- Closes the open side of a chiller's electrical box, behind a louvred side panel. It keeps objects and splashes that pass the louvres off 230 V parts.
- Datum: the front lower screw; y rearward, z up.
- It lies against a deck's edge below and a rail above, whose outer faces are in one plane. Tapping screws of 4.2 mm, heads 8 mm across, sit at y 0 and 221, z 0 and 217.
- The box's front wall is at y -19 to -17.5. A corner post in the same plane starts at y 237.8.
- The rail's top is at z 232.
- Louvre tips stand 9 mm outside the mounting plane; screw heads must fit there too.
- Removed for electrical service. One a machine, 1,500 a year.

A flat sheet is enough, because deck and rail already offer one plane. I choose flame-retardant polycarbonate: it insulates, so it cannot short a live tab if it is pushed in or dropped in service, and it is tough. It is routed from sheet, with no bends and no tool of its own; a laser would char the edges, and the fumes of this grade are harmful.

The sheet is 253 × 233 mm. It reaches 16 mm past the screws in front and behind, which brings it within 1.5 mm of the box's front wall and 1 mm of the corner post. Above and below it reaches 8 mm past them and stays under the rail's top.

At 1 mm thick, with screw heads 3.4 mm high, it takes 4.4 of the 9 mm to the louvres. The four holes are 4.8 mm, which leaves 0.6 mm for tolerance between deck and rail. Corners have a 4 mm radius, since the lid is handled in service.

The part in FreeCAD (millimetres):

```python
"""Box lid.

x = 0 is the mounting plane, and -X points out to the louvres. y counts from the front of the case and z from the floor:
the brief's datum, the front lower screw, is at y 279, z 411.
"""

import FreeCAD as App
import Part
from FreeCAD import Vector

X = Vector(1, 0, 0)
CLEAR_M4 = 4.8
CASE_DEPTH = 558
DECK_RIVET_Z = 411
RAIL_RIVET_Z = 628
LID_T, LID_ROUND, LID_MARGINS, LID_SCREW_YS, LID_SCREW_ZS = 1, 4, (16, 8), (CASE_DEPTH / 2, 500), (DECK_RIVET_Z, RAIL_RIVET_Z)  # screwed to deck and top rail


def side_sheet(ys, zs, t):
    """A flat sheet that four screws hold on deck and top rail."""
    size = [last - first + 2 * margin for (first, last), margin in zip((ys, zs), LID_MARGINS)]
    corner = Vector(min(0, t), ys[0] - LID_MARGINS[0], zs[0] - LID_MARGINS[1])
    sheet = Part.makeBox(abs(t), size[0], size[1], corner)
    sheet = sheet.makeFillet(LID_ROUND, [e for e in sheet.Edges if e.BoundBox.XLength > abs(t) / 2])
    holes = [Part.makeCylinder(CLEAR_M4 / 2, abs(t), Vector(min(0, t), y, z), X) for z in zs for y in ys]
    return sheet.cut(holes)


lid = side_sheet(LID_SCREW_YS, LID_SCREW_ZS, -LID_T)

result = lid
Part.show(result)
```
